Each wheel of a six-wheeled outdoor robot steers about an upright 20 mm kingpin, and this part holds the kingpin's bearings, the servo above it and the leg plate beside it. Heights run down from the servo's seat. The servo is 42 mm square, with a 33 mm pilot, a gearhead reaching 32 mm down and four M3 screws on a 33 mm square. The upper bearing, 20 × 32 × 7, has its lower face at 52 mm; the lower one, 20 × 37 × 9, ends at 104 mm. The leg plate lies 22.5 mm from the axis, on the left in three legs and on the right in the other three. It takes four M5 screws, 41 × 26 mm apart and centred at 26 mm, and two dowels of 5 × 14 mm at that height, 41 mm apart, which reach 8 mm into it. The tyre meets the ground 296 mm down, with up to 145 N of thrust and 450 N upright. That makes 300 a year.

With the bearings' centres 51 mm apart, 145 N at the ground loads the upper one with about 560 N and the lower with 700 N. Both seats therefore belong in one stiff piece.

It is 6061, anodised with the seats masked. A 44 mm column and the bores are turned from round bar, then the upper part is milled to a 52 × 45 mm block. A 28 mm passage leaves a shoulder for each bearing. Above the upper seat the bore opens to 33 mm, so the bearing drops freely to its place and the servo's pilot fits the same bore.

Both broad faces carry the dowel holes, and the M5 holes run right through. One housing thus serves left and right legs. The price is a wall of only about 1.2 mm between the screw holes and the servo's bore. Two small plugged threads sit in one narrow face.

The part in CadQuery (millimetres):

```python
"""Steering housing. Either broad face takes the leg plate, so that one housing serves both sides.
Z runs up the kingpin's axis from the ground; the servo's seat, from which the brief measures down, is at 296."""

import cadquery as cq

PITCH = {3: 0.5, 4: 0.7, 5: 0.8, 6: 1.0, 8: 1.25, 10: 1.5}  # ISO 261
CLEAR = {3: 3.4, 4: 4.5, 5: 5.5, 6: 6.6, 8: 9.0}  # ISO 273 medium
BEARING = {"685": (5, 11, 5), "6003": (17, 35, 10), "6004": (20, 42, 12), "6804": (20, 32, 7), "6809": (45, 58, 7), "6904": (20, 37, 9), "6907": (35, 55, 10)}
LEAD = 0.5
PRESS = 0.02
DOWEL_L = 14
DOWEL_TIGHT = 4.99
SIDES = (-1, 1)  # right, left
COLUMN_D, COLUMN_Z, COLUMN_RING_Z, BLOCK_Z, BLOCK_TOP, BLOCK_W, BLOCK_D = 44, 192, 208, 244, 296, 52, 45
BLOCK_SCREW_Z, BLOCK_HOLES, BLOCK_PLUG_Y = 270, (41, 26), 7
KINGPIN_BEARING_Z = 244
SERVO_PITCH = 33
SERVO_PILOT = 33
LEG_PLATE_T = 6


def bearing_seat(size):
    """Bore of the shaft's ring, diameter of the housing's seat, width."""
    bore, d, width = BEARING[size]
    return bore, d - (PRESS if d > 20 else PRESS / 2), width


def corners(length, width):
    return [(a * length / 2, b * width / 2) for a in SIDES for b in SIDES]


def holes(body, face, places, d, depth):
    """Holes from each place on the face, down its normal."""
    return body.copyWorkplane(face).pushPoints(places).hole(d, depth)


def tapped(body, face, places, d, depth):
    """Blind threads, drilled three pitches deeper."""
    body = holes(body, face, places, d, depth)
    return holes(body, face, places, round(d - PITCH[d], 1), depth + 3 * PITCH[d])


def dowel_seat(depth, d=DOWEL_TIGHT):
    """Blind seat for a dowel, over the drill's point; it runs from the origin along -Y."""
    pilot = round(d - 0.3, 1)
    return (
        cq.Workplane("XY")
        .polyline([(0, 0), (d / 2, 0), (d / 2, -depth), (pilot / 2, -depth), (0, -depth - 0.3 * pilot)])
        .close()
        .revolve(360, (0, 0), (0, 1))
    )


DOWEL_DEPTH = DOWEL_L - LEG_PLATE_T

(_, low_seat, low_width), (_, seat, width) = bearing_seat("6904"), bearing_seat("6804")
pilot_z = KINGPIN_BEARING_Z + width + LEAD

block = (
    cq.Workplane("XY", origin=(0, 0, BLOCK_Z))
    .box(BLOCK_W, BLOCK_D, BLOCK_TOP - BLOCK_Z, centered=(True, True, False))
    .edges("|Z")
    .fillet(1)
)
column = cq.Workplane("XY", origin=(0, 0, COLUMN_Z)).circle(COLUMN_D / 2).extrude(BLOCK_Z - COLUMN_Z)
ring = (
    cq.Workplane("XY", origin=(0, 0, COLUMN_RING_Z))
    .circle((COLUMN_D + 1) / 2)
    .circle((COLUMN_D - 1.5) / 2)
    .extrude(2)
)
bore = (
    cq.Workplane("XZ")
    .polyline([
        (0, COLUMN_Z),
        (low_seat / 2 + LEAD, COLUMN_Z),
        (low_seat / 2, COLUMN_Z + LEAD),
        (low_seat / 2, COLUMN_Z + low_width),
        (seat / 2 - 2, COLUMN_Z + low_width),
        (seat / 2 - 2, KINGPIN_BEARING_Z),
        (seat / 2, KINGPIN_BEARING_Z),
        (seat / 2, pilot_z - (SERVO_PILOT - seat) / 2),
        (SERVO_PILOT / 2, pilot_z),  # the bearing drops freely to its seat
        (SERVO_PILOT / 2, BLOCK_TOP - LEAD),
        (SERVO_PILOT / 2 + LEAD, BLOCK_TOP),
        (0, BLOCK_TOP),
    ])
    .close()
    .revolve(360, (0, 0), (0, 1))
)
housing = block.union(column).cut(ring).cut(bore)

top = cq.Workplane("XY", origin=(0, 0, BLOCK_TOP))
broad = cq.Workplane("XZ", origin=(0, -BLOCK_D / 2, BLOCK_SCREW_Z))
side = cq.Workplane(cq.Plane(origin=(-BLOCK_W / 2, 0, BLOCK_SCREW_Z), xDir=(0, 1, 0), normal=(-1, 0, 0)))

housing = tapped(housing, top, corners(SERVO_PITCH, SERVO_PITCH), 3, 7)
housing = holes(housing, broad, corners(*BLOCK_HOLES), CLEAR[5], BLOCK_D)
for s in SIDES:
    dowel = dowel_seat(DOWEL_DEPTH).translate((s * BLOCK_HOLES[0] / 2, BLOCK_D / 2, BLOCK_SCREW_Z))
    housing = housing.cut(dowel).cut(dowel.mirror("XZ"))
housing = tapped(housing, side, [(s * BLOCK_PLUG_Y, 0) for s in SIDES], 4, 6)

result = housing
```
